Six lasers on a drone-borne printing tool are switched one by one from a small box that hangs in the wiring. Ten boxes a year.

- Six slide switches: body 12 x 6 x 5.5 mm, solder tags 2.5 mm long behind. The knob is 2.5 mm square, stands 6.5 mm above the body's face and slides 3 mm. A finger pushes with about 2 N.
- A cable bundle 9.5 mm in diameter passes from top to bottom behind the switches. Some of its wires branch off to the tags.
- The box has no other support. Its weight and the finger's push must reach the bundle without pulling on soldered wires.
- Wires are connected with the switches already in place, so a soldering iron needs access.
- Every gram is lifted by the drone.

Only one wall does the switching, so the rest can be a frame. In PA12, powder-printed, a 27 x 27 x 43 mm cage needs no assembly at ten a year.

The switch wall is 3 mm thick and has six slots in two rows. The bodies are glued behind it and the knobs stand 3.5 mm out, enough for a fingertip. Each slot leaves 0.4 mm round the knob's travel. The switches sit 7.2 mm apart, so three 6 mm bodies fit the 21 mm inside width.

The two sides next to that wall are open over 21 x 37 mm for the soldering iron. The wall opposite has a 15 x 31 mm window, which saves weight. Top and bottom are open for the bundle, which passes 1.15 mm behind the tags. The window has a 6 mm frame, but a bar that wide at top and bottom would stand 0.65 mm into a straight bundle and chafe it. There the bar on the window's side is 4.5 mm wide, which leaves 0.85 mm of room.

A saddle on a short arm lies against the bundle. A cable tie through it carries the cage, so the wires don't.

The part in CadQuery (millimetres):

```python
"""Switch cage."""

import cadquery as cq

PLAY = 0.15
SADDLE_W, SADDLE_H, SADDLE_T, SADDLE_BRIDGE = 5, 7, 5, 2  # a tie goes round the harness and through the saddle
CAGE_W, CAGE_H, CAGE_BAR, CAGE_RIGHT, CAGE_WINDOW_R, CAGE_EDGE, KNOB_PLAY = 27, 43, 3, 4.5, 4, 0.5, 0.4  # CAGE_RIGHT, at top and bottom, clears the harness by 0.85
CAGE_FRAME = 6  # round the window
SWITCHES = [(y, z) for y in (7.2, 0, -7.2) for z in (10.5, -10.5)]
KNOB_W = 2.5
THROW = 3
CAGE_ANCHOR = (3.4, 0, 0.5)  # a saddle beside the harness: the cage hangs on a tie, not on its switches' wires
TIE_W, TIE_T, TRUNK_D = 3.4, 0.9, 9.5


def tie_saddle():
    """A block beside a harness, on its +Y side, that runs along z; a tie passes through its tunnel."""
    tunnel = (
        cq.Workplane("XY", origin=(0, SADDLE_BRIDGE / 2, 0))
        .circle((TRUNK_D + SADDLE_BRIDGE) / 2 + TIE_T + 0.5)
        .circle((TRUNK_D + SADDLE_BRIDGE) / 2)
        .extrude(TIE_W / 2 + 2 * PLAY, both=True)
    )
    return (
        cq.Workplane("XY", origin=(0, TRUNK_D / 2, 0))
        .box(SADDLE_W, SADDLE_T, SADDLE_H, centered=(True, False, True))
        .cut(tunnel)
    )


inner_w, inner_h = CAGE_W - 2 * CAGE_BAR, CAGE_H - 2 * CAGE_BAR
window = (
    cq.Workplane("YZ")
    .rect(CAGE_W - 2 * CAGE_FRAME, CAGE_H - 2 * CAGE_FRAME)
    .extrude(CAGE_W)
    .edges("|X")
    .fillet(CAGE_WINDOW_R)
)
knobs = (
    cq.Workplane("YZ")
    .pushPoints(SWITCHES)
    .rect(KNOB_W + 2 * KNOB_PLAY, KNOB_W + THROW + 2 * KNOB_PLAY)
    .extrude(-CAGE_W)
)
arm = (
    cq.Workplane("XY", origin=(-SADDLE_W / 2, TRUNK_D / 2 + SADDLE_T - 1, 0))
    .box(CAGE_W / 2 - 1 - CAGE_ANCHOR[0] + SADDLE_W / 2, CAGE_BAR, SADDLE_H, centered=(False, False, True))
)
cage = (
    cq.Workplane("XY")
    .box(CAGE_W, CAGE_W, CAGE_H)
    .edges()
    .chamfer(CAGE_EDGE)
    .cut(cq.Workplane("XY").box(inner_w, CAGE_W, inner_h))
    .cut(
        cq.Workplane("XY", origin=((CAGE_BAR - CAGE_RIGHT) / 2, 0, 0))
        .box(CAGE_W - CAGE_BAR - CAGE_RIGHT, inner_w, CAGE_H)
    )
    .cut(window)
    .cut(knobs)
    .union(tie_saddle().union(arm).translate(CAGE_ANCHOR))
)

result = cage
```
